This panel closes the left side of a floor robot's steel cabinet; 300 a year. Coordinates: x from the centre plane, y from the axle (front negative), z from the floor. Its face is at x 292. The front panel meets it from y −552, z 185 to y −453, z 701, and the rear panel at y 168. On top, a level shoulder at z 818 bears the hood's side at x 215, which slants in from y −229 to x 112 at y −483, and an M8-bolted handle (x 268, y −12 and 89). A slanting facet closes the front corner, to x 194, y −483. A hatch, 1 mm smaller all round, fills the outline (y, z) −423, 600; 123, 600; 123, 799; −255, 799; −423, 698. Sensors need openings of 31 × 17 mm at y −488 and 54, z 336. Hand holds, backed by a separate bar, use M6 screws at z 580, y −388, −284, −21 and 83. Rail brackets pass below, up to z 261, between y −450 and −38, with corners rounded to 15 mm; the tyre's top is at z 200.

Side, shoulder and slanting facet come from one blank of 1.5 mm DC01, laser-cut and folded. Two bends replace two long welds on the edges that show most, and the bent shoulder stiffens the top. The facet's seams with the shoulder and the front panel are welded. Where the two bends run into each other, a 1 mm relief keeps the sheet from tearing.

The shoulder reaches 8 mm in under the hood's side, which gives the hood a ledge to rest on. The lower edge is arched to z 264, 3 mm above the rail brackets. Where the arch slopes down at the rear, it clears the rear bracket's rounded corner by only 0.8 mm. That is less than the 1.5 mm that the handle's holes allow for welding errors, so the arch's rear end should move 3 mm to the rear, which gives 3 mm there too. Behind the arch it ends at 206, 6 mm above the tyre.

The hatch opening is 1 mm larger than the given outline all round, with rounded corners, which leaves a gap of 2 mm round the hatch. The handle's holes are 11 mm for M8, so the bolts find their threads in the frame despite welding errors. The bar behind spreads the lifting load along the wall, which has clearance holes for the screws. It is powder-coated with the finished cabinet.

The model, in FreeCAD:

```python
"""Left wall."""

import math

import FreeCAD as App
import Part
from FreeCAD import Vector

SIDES = (1, -1)  # the robot's left, then its right
CLEAR = {3: 3.4, 4: 4.5, 5: 5.5, 6: 6.6, 8: 9, 10: 11, 12: 13.5}  # ISO 273 clearance holes

SKIN = 1.52
SKIN_R = 2
SEAM_GAP, RELIEF = 0.05, 1
HALF, REAR_Y, SHOULDER_Z = 292, 168, 818
CHIN_Y, CREASE_Z, LEAN = -585, 283, 10.8
FRONT_HALF, CORNER_BACK = 194, 52
APEX_Z, BEVEL_END_Y = 701, -257
SKIRT_Z, REAR_SKIRT_Z = 185, 206
NOTCH = [(-456, 193), (-456, 264), (-48, 264), (-21, 234), (-21, REAR_SKIRT_Z)]  # y, z: the arch over the rail brackets
HOOD_HALF, HOOD_FOOT_HALF, HOOD_BROW_HALF, HOOD_KINK_Y = 215, 112, 99, -229
BROW_Z = 880
CONSOLE_END_Z = 858
LEDGE = 8  # of the shoulder under the hood
PANEL_GAP = 2
HATCH = [(-423, 600), (123, 600), (123, 799), (-255, 799), (-423, 698)]  # y, z
SONAR = (35, 21)
SONAR_Y = (-488, 54)
SONAR_Z = 336
HANDLE_X = 268
HANDLE_BOLTS = (-12, 89)
GRIP_Z = 580
GRIP_Y = (-336, 31)
GRIP_PITCH = 104


def front_y(z):
    return CHIN_Y + (z - CREASE_Z) * math.tan(math.radians(LEAN))


def flipped(points):
    return [(-x, y, z) for x, y, z in points]


def both_halves(points):
    return points + flipped(points)[::-1]


def edges_of(points):
    return list(zip(points, points[1:] + points[:1]))


def oriented(points, inside):
    """A facet's corners, counter-clockwise from outside, and its outward normal."""
    points = [Vector(*p) for p in points]
    normal = sum((a.cross(b) for a, b in edges_of(points)), Vector()).normalize()
    return (points, normal) if normal.dot(points[0] - Vector(*inside)) > 0 else (points[::-1], -normal)


def borders(a, b, points):
    """Whether the edge a to b runs along an edge of that facet."""
    middle = (a + b) * 0.5
    return any(
        (middle - p).Length + (q - middle).Length < (q - p).Length + 1e-4
        and (b - a).normalize().cross((q - p).normalize()).Length < 1e-3
        for p, q in edges_of(points)
    )


def folded(facets, t, r, inside, welded_to=()):
    """Sheet metal from its outer facets: the first is the base and the others are flanges bent from it.
    Where a facet meets another flange, or one of welded_to, it is set back to leave a corner seam."""
    own = [oriented(f, inside) for f in facets]
    every = own + [oriented(f, inside) for f in welded_to]
    outlines, ends, solids = [], {}, []
    for i, (points, normal) in enumerate(own):
        lines = []
        for a, b in edges_of(points):
            j = next((j for j, (other, _) in enumerate(every) if j != i and borders(a, b, other)), None)
            half = 0 if j is None else math.tan(normal.getAngle(every[j][1]) / 2)
            bend = j is not None and j < len(own) and 0 in (i, j)
            way = (b - a).normalize()
            inward = normal.cross(way).normalize()
            setback = (r + t) * half if bend else t * half + SEAM_GAP * bool(half)
            lines.append((a + inward * setback, way, inward, j if bend else None))
        outlines.append([
            p + way * ((q - p).dot(inward) / way.dot(inward))
            for (p, way, _, _), (q, _, inward, _) in edges_of(lines[-1:] + lines[:-1])
        ])
        ends.update({(i, line[3]): edge for line, edge in zip(lines, edges_of(outlines[i]))})
    bends = [ends[0, j] for j in range(1, len(own))]
    # two bends that run into each other get a relief
    blunt = [b for a, b in bends for c, d in bends if b == c and (b - a).getAngle(d - c) < math.radians(45)]
    for j in range(1, len(own)):
        (a, b), (c, d), n, m = ends[0, j], ends[j, 0], own[0][1], own[j][1]
        way = (b - a).normalize()
        start = max(RELIEF * (a in blunt), (d - a).dot(way))
        end = min((b - a).Length - RELIEF * (b in blunt), (c - a).dot(way))
        for corner, tip, reach, step in ((a, d, start, 1), (b, c, end, -1)):
            if corner in blunt:
                i = outlines[j].index(tip)
                seam = (outlines[j][(i + step) % len(outlines[j])] - tip).normalize()
                outlines[j][i:i + 1] = [tip + way * (reach - (tip - a).dot(way)), tip + seam * (3 * RELIEF)][::step]
        centre = a + way * start - n * (r + t)
        between = (n + m).normalize()
        inner, outer = (
            Part.Arc(centre + n * radius, centre + between * radius, centre + m * radius).toShape()
            for radius in (r, r + t)
        )
        near, far = (Part.LineSegment(centre + v * r, centre + v * (r + t)).toShape() for v in (n, m))
        sector = Part.Wire([inner, far, outer, near])
        solids.append(Part.Face(sector).extrude(way * (end - start)))
    base, *flanges = (
        Part.Face(Part.makePolygon(points + points[:1])).extrude(-normal * t)
        for points, (_, normal) in zip(outlines, own)
    )
    return base.fuse(flanges + solids, 1e-5).removeSplitter()


def slot(y, z, length, width):
    """A slot's face on the wall, lying along y."""
    r = width / 2
    h = length / 2 - r
    return Part.Face(Part.Wire([
        Part.LineSegment(Vector(HALF, y - h, z - r), Vector(HALF, y + h, z - r)).toShape(),
        Part.Arc(Vector(HALF, y + h, z - r), Vector(HALF, y + h + r, z), Vector(HALF, y + h, z + r)).toShape(),
        Part.LineSegment(Vector(HALF, y + h, z + r), Vector(HALF, y - h, z + r)).toShape(),
        Part.Arc(Vector(HALF, y - h, z + r), Vector(HALF, y - h - r, z), Vector(HALF, y - h, z - r)).toShape(),
    ]))


INSIDE = (0, -150, 600)
CHIN_HALF = FRONT_HALF + (CHIN_Y - front_y(SKIRT_Z)) * (HALF - FRONT_HALF) / CORNER_BACK
CREASE_END = (FRONT_HALF, CHIN_Y, CREASE_Z)
CHIN_END = (CHIN_HALF, CHIN_Y, SKIRT_Z)
SKIRT_END = (HALF, front_y(SKIRT_Z) + CORNER_BACK, SKIRT_Z)
APEX = (HALF, front_y(APEX_Z) + CORNER_BACK, APEX_Z)
SHOULDER_TIP = (FRONT_HALF, front_y(SHOULDER_Z), SHOULDER_Z)
BEVEL_END = (HALF, BEVEL_END_Y, SHOULDER_Z)
SHOULDER_END = (HALF, REAR_Y, SHOULDER_Z)
HOOD_FOOT = (HOOD_FOOT_HALF, front_y(SHOULDER_Z), SHOULDER_Z)
BROW = (HOOD_BROW_HALF, front_y(BROW_Z), BROW_Z)
CONSOLE_END = (HOOD_HALF, REAR_Y, CONSOLE_END_Z)
HOOD_END = (HOOD_HALF, REAR_Y, SHOULDER_Z)

FRONT_FACET = both_halves([CREASE_END, SHOULDER_TIP, HOOD_FOOT, BROW])
CORNER_FACET = [CREASE_END, CHIN_END, SKIRT_END, APEX, SHOULDER_TIP]
SIDE_FACET = [SKIRT_END, *((HALF, y, z) for y, z in NOTCH), (HALF, REAR_Y, REAR_SKIRT_Z), SHOULDER_END, BEVEL_END, APEX]
BEVEL_FACET = [APEX, BEVEL_END, SHOULDER_TIP]
SHOULDER_FACET = [
    SHOULDER_TIP,
    BEVEL_END,
    SHOULDER_END,
    (HOOD_HALF - LEDGE, REAR_Y, SHOULDER_Z),
    (HOOD_HALF - LEDGE, HOOD_KINK_Y, SHOULDER_Z),
    (HOOD_FOOT_HALF - 2, HOOD_FOOT[1] + 2 * LEDGE, SHOULDER_Z),
    HOOD_FOOT,
]
REAR_FACET = both_halves([(HALF, REAR_Y, REAR_SKIRT_Z), SHOULDER_END, HOOD_END, CONSOLE_END])
GRIP_HOLES = [(y + s * GRIP_PITCH / 2, GRIP_Z) for y in GRIP_Y for s in SIDES]


def make_left_wall():
    wall = folded(
        [SIDE_FACET, SHOULDER_FACET, BEVEL_FACET], SKIN, SKIN_R, INSIDE,
        [FRONT_FACET, REAR_FACET, CORNER_FACET],
    )
    inward, down = Vector(-1, 0, 0), Vector(0, 0, -1)

    # the hatch opening, with the gap rounding its corners
    hatch = Part.Face(Part.makePolygon([Vector(HALF, y, z) for y, z in HATCH + HATCH[:1]]))
    openings = [hatch.makeOffset2D(PANEL_GAP / 2)]
    openings += [slot(y, SONAR_Z, SONAR[0] - 4, SONAR[1] - 4) for y in SONAR_Y]
    cutters = [face.extrude(inward * SKIN) for face in openings]

    cutters += [Part.makeCylinder(CLEAR[6] / 2, SKIN, Vector(HALF, y, z), inward) for y, z in GRIP_HOLES]
    cutters += [Part.makeCylinder(CLEAR[10] / 2, SKIN, Vector(HANDLE_X, y, SHOULDER_Z), down) for y in HANDLE_BOLTS]
    return wall.cut(cutters).removeSplitter()


result = make_left_wall()
Part.show(result)
```
